- Job: keep moving cables off the steel of a fixed vertical tube in a robot's waist.
- Datum: the tube's upper end face, measured downwards along its axis.
- Tube: bore 58 mm, from 0 to 134 mm, with bare edges at both ends.
- Four bundles of 22, 17.5, 13 and 13 mm pass through. They need a free bore of at least 45 mm.
- The bundles twist by 170° each way and lean on both mouths.
- A bracket's foot, 3 mm thick, lies on the upper face, its straight edge 34 mm from the axis. The screw heads on that face begin 43 mm from the axis. Below the tube there is free space.
- The part must stay put without turning or creeping down.
- Surroundings: dry, indoors, some grease nearby.
- Quantity: 300 a year.

Cables will rub here for years, so the surface should be slippery and kind to their jackets. Acetal does that and turns cleanly.

The bore is 52 mm, which leaves a wall of 2.9 mm. Both mouths flare over 6 mm, to 57 mm at the top and 55 mm at the bottom, so a leaning bundle meets no sharp corner. The liner runs 3 mm past the tube's lower end and covers that edge too.

At the top a rim of 72 mm by 3 mm rests on the tube's face and stops the liner sliding down. It clears the screw heads by 7 mm, and a flat on it, 33.5 mm from the axis, clears the bracket's foot by 0.5 mm.

Only the first 20 mm is a press fit, at 58.06 mm. The strain is 0.06/58, about 0.1%, or some 3 MPa in acetal. The rest is 57.8 mm, so the long part slides in by hand before the press begins.

With the press alone, the liner could work loose and turn with the cables. Acetal shrinks by about 0.0001 per kelvin more than steel, so 10 K of cooling takes 58 x 0.0001 x 10, or 0.06 mm, which is the whole press. So the rim has its flat, which the edge of the bracket's foot stops after some 2°. A round rim small enough to clear the foot would turn freely. The flat is turned to face the foot while the liner still slides by hand.

The part in build123d (millimetres):

```python
"""Tube liner. z points down, and the tube's upper end face lies at z = -5."""

from build123d import *

PRESS = 0.03
LEAD_IN = 0.5
WAYS = {"+x": (1, 0, 0), "-x": (-1, 0, 0), "+y": (0, 1, 0), "-y": (0, -1, 0), "+z": (0, 0, 1), "-z": (0, 0, -1)}


def toward(way):
    return Vector(WAYS[way] if isinstance(way, str) else way).normalized()


def spot(place, *at):
    return (place * Pos(*at)).position


def heading(place, way):
    return spot(place, *toward(way)) - place.position


def stepped(steps, lead, inside=False):
    """Points (r, z) along steps (d, z from, z to, and the far d of a cone), with a chamfer on each outer corner."""
    line = [p for d, z0, z1, *far in steps for p in ((d / 2, z0), ((far or [d])[0] / 2, z1))]
    side, points = -1 if inside else 1, []
    for k, (r, z) in enumerate(line):
        other = k + (1 if k % 2 else -1)
        proud = not 0 <= other < len(line) or side * (r - line[other][0]) > 1.5 * lead
        pair = [(r - side * lead, z), (r, z + (-lead if k % 2 else lead))]
        points += (pair[::-1] if k % 2 else pair) if proud and lead else [(r, z)]
    return [p for k, p in enumerate(points) if k == 0 or p != points[k - 1]]


def turned(outside, inside=(), place=Location(), lead=LEAD_IN, mode=Mode.ADD):
    """A stepped profile, revolved about the z of place."""
    skin = stepped(outside, lead)
    hollow = stepped(inside, lead, True) if inside else [(0, skin[0][1]), (0, skin[-1][1])]
    section = Face(Wire.make_polygon([spot(place, r, 0, z) for r, z in skin + hollow[::-1]]))
    revolve(section, Axis(place.position, heading(place, "+z")), mode=mode)


def machined(features):
    for feature in features:
        feature.cut()


RIM_FLAT = 33.5  # from the axis, on +y; the edge of the bracket's foot, at 34, keeps the liner from turning
TUBE_LINER = [(72, -8, -5), (58 + 2 * PRESS, -5, 15), (58 + 2 * PRESS, 15, 18, 57.8), (57.8, 18, 132)], [(57, -8, -2, 52), (52, -2, 126), (52, 126, 132, 55)]  # its flared mouths keep the cables off the steel
profile = TUBE_LINER
features = ()
lead = 0.3

with BuildPart() as part:
    turned(*profile, lead=lead)
    machined(features)
    with Locations((0, RIM_FLAT, -6.5)):
        Box(40, 10, 10, align=(Align.CENTER, Align.MIN, Align.CENTER), mode=Mode.SUBTRACT)

result = part.part
```
